The hip block of a walking robot is a box round two servos. Design its side wall, which also carries the leg's two links.

Datum: the roll axis, at the box's middle; y runs along the axis, z up. The wall's inner face is 26.15 mm from the middle plane. It joins two end plates, 6.35 mm thick, whose outer faces lie at y = ±61.6, and two bulkheads, 9.5 mm thick, at y = ±10, between z = -23 and -61. The links turn on 8 mm shoulder pins at y = ±30, z = -30. Their rails' inner faces are 46.0 mm from the middle plane, and each pin's shoulder must stop at 39.9 mm, with 9 mm of M5 thread beyond.

A gear sector, 8 mm wide at y = 0 and 35 mm in radius, swings out over the wall's upper edge.

A kick puts 1.1 kN on each pin. Eight walls a year, as light as that allows.

The pins sit far out from the wall, so their supports decide the part. I mill wall and bosses in one piece from thick 6061: a 6.35 mm wall with two 14 mm bosses, 13 mm high, which end 0.5 mm short of the rails. At a boss's root 1.1 kN x 16 mm = 17.6 Nm gives about 67 MPa, far below yield. An 8 mm pilot, 5.6 mm deep, stops the pin's shoulder.

The rest follows the load. A 16 mm waist joins the bosses to upright strips at the ends, with triangular openings between. A lobe in the middle reaches down to hold both bulkheads.

At the inner face the sector's teeth come down to z = -√(35² - 26.15²) = -23.3. The waist's upper edge dips to z = -25 there. That puts it √(26.15² + 25²) = 36.2 mm from the roll axis, which leaves 1.2 mm.

Dowel holes place end plates and bulkheads; M3 clearance holes clamp them. There is a small window of 9 x 14 mm in the lobe.

The part in CadQuery (millimetres):

```python
"""Hip block side. Its lobe holds both bulkheads, and its waist dips where the sector passes over it.
Drawn lying flat: x runs along the roll axis, y is the height above it, and the inner face lies on z = 0."""

import cadquery as cq

PLATE_5 = 4.76
PLATE_6 = 6.35
PLATE_10 = 9.53
CORNER = 3.5  # inside radius of milled windows
LEAD_IN = 0.4
DOWEL_FIT = 0.02
CLEARANCE = {2: 2.4, 2.5: 2.9, 3: 3.4, 4: 4.5, 5: 5.5}
DOWEL_D = 3

SERVO_THICK, SERVO_HORN_H = 40, 6
BUSH_BORE = 8
BUSH_FLANGE = 1
PIN_JOURNAL = 12
PIN_THREAD = 5
BOSS_D, BOSS_GAP, END_PLAY = 14, 0.5, 0.1
PIN_INSIDE = PIN_JOURNAL - BUSH_FLANGE - END_PLAY  # from a link's outer face to the pin's shoulder
LINK_GAP = 60  # front pivot to rear pivot
LADDER_W = 101.6
RAIL_T = PLATE_5
RAIL_IN = LADDER_W / 2 - RAIL_T
BLOCK_W = 65
BLOCK_TOP = 13
BLOCK_BOTTOM = -61
BLOCK_SCREW_Z = (-0.5, -55)
BLOCK_DOWEL_Z = (9, -34)
SIDE_WAIST = 16
SIDE_BAY = 37
PITCH_DROP = 30  # roll axis down to the links' pivots
SIDE_BOSS = RAIL_IN - BOSS_GAP - BLOCK_W / 2
HUB_T = 4
HUB_GAP = 10.5
BULKHEAD_SCREW_Z = (-29.5, -57)
BULKHEAD_DOWEL_Z = (-36, -52)
SECTOR_RELIEF, SIDE_WINDOW_Z, SIDE_WINDOW = 3, -48, (9, 14)  # in the hip block's sides
ROLL_SERVO_Y = HUB_GAP / 2 + HUB_T + SERVO_HORN_H
BLOCK_END_Y = ROLL_SERVO_Y + SERVO_THICK
BLOCK_L = 2 * (BLOCK_END_Y + PLATE_6)


def both_sides(x, heights):
    return [(side * x, y) for y in heights for side in (-1, 1)]


def mirrored(*points):
    """The corners of a symmetric outline, from those of its right half."""
    return [*points, *[(-x, y) for x, y in reversed(points)]]


END_MIDDLE, BULKHEAD_MIDDLE = (BLOCK_L - PLATE_6) / 2, (HUB_GAP + PLATE_10) / 2
SIDE_PIVOTS = both_sides(LINK_GAP / 2, [-PITCH_DROP])
screws = both_sides(END_MIDDLE, BLOCK_SCREW_Z) + both_sides(BULKHEAD_MIDDLE, BULKHEAD_SCREW_Z)
dowels = both_sides(END_MIDDLE, BLOCK_DOWEL_Z) + both_sides(BULKHEAD_MIDDLE, BULKHEAD_DOWEL_Z)

bay = (
    cq.Workplane("XY")
    .polyline([(SIDE_BAY, -PITCH_DROP), (BLOCK_END_Y, -PITCH_DROP - 23), (BLOCK_END_Y, -PITCH_DROP + 24)])
    .close()
    .extrude(PLATE_6)
    .edges("|Z")
    .fillet(CORNER)
)
window = (
    cq.Workplane("XY")
    .center(0, SIDE_WINDOW_Z)
    .rect(*SIDE_WINDOW)
    .extrude(PLATE_6)
    .edges("|Z")
    .fillet(CORNER)
)
screw_holes = cq.Workplane("XY").pushPoints(screws).circle(CLEARANCE[3] / 2).extrude(PLATE_6)
dowel_holes = cq.Workplane("XY").pushPoints(dowels).circle((DOWEL_D + DOWEL_FIT) / 2).extrude(PLATE_6)

low, high = -PITCH_DROP - SIDE_WAIST / 2, -PITCH_DROP + SIDE_WAIST / 2
plate = (
    cq.Workplane("XY")
    .polyline(mirrored(
        (HUB_GAP / 2 + PLATE_10, BLOCK_BOTTOM), (LINK_GAP / 2, low), (BLOCK_END_Y - 2, BLOCK_BOTTOM),
        (BLOCK_L / 2, BLOCK_BOTTOM), (BLOCK_L / 2, BLOCK_TOP), (BLOCK_END_Y - 1, BLOCK_TOP),
        (BLOCK_END_Y - 3, -2), (LINK_GAP / 2, high), (HUB_GAP / 2, high - SECTOR_RELIEF),
    ))
    .close()
    .extrude(PLATE_6)
    .edges("|Z")
    .edges(cq.selectors.BoxSelector((-BLOCK_L, BLOCK_BOTTOM + 1, 0), (BLOCK_L, 0, PLATE_6)))
    .fillet(10)
    .cut(bay)
    .cut(bay.mirror("YZ"))
    .cut(window)
    .cut(screw_holes)
    .cut(dowel_holes)
)

# A pivot pin's pilot bore, on whose floor its shoulder stops, and the thread under it.
# Threads are plain, at the major diameter.
result = (
    plate
    .copyWorkplane(cq.Workplane("XY", origin=(0, 0, PLATE_6)))
    .pushPoints(SIDE_PIVOTS)
    .circle(BOSS_D / 2)
    .extrude(SIDE_BOSS)
    .copyWorkplane(cq.Workplane("XY", origin=(0, 0, PLATE_6 + SIDE_BOSS)))
    .pushPoints(SIDE_PIVOTS)
    .cboreHole(PIN_THREAD, BUSH_BORE, PIN_INSIDE - RAIL_T - BOSS_GAP)
    .faces(">Z")
    .edges(cq.selectors.RadiusNthSelector(0))
    .chamfer(LEAD_IN)
)
```
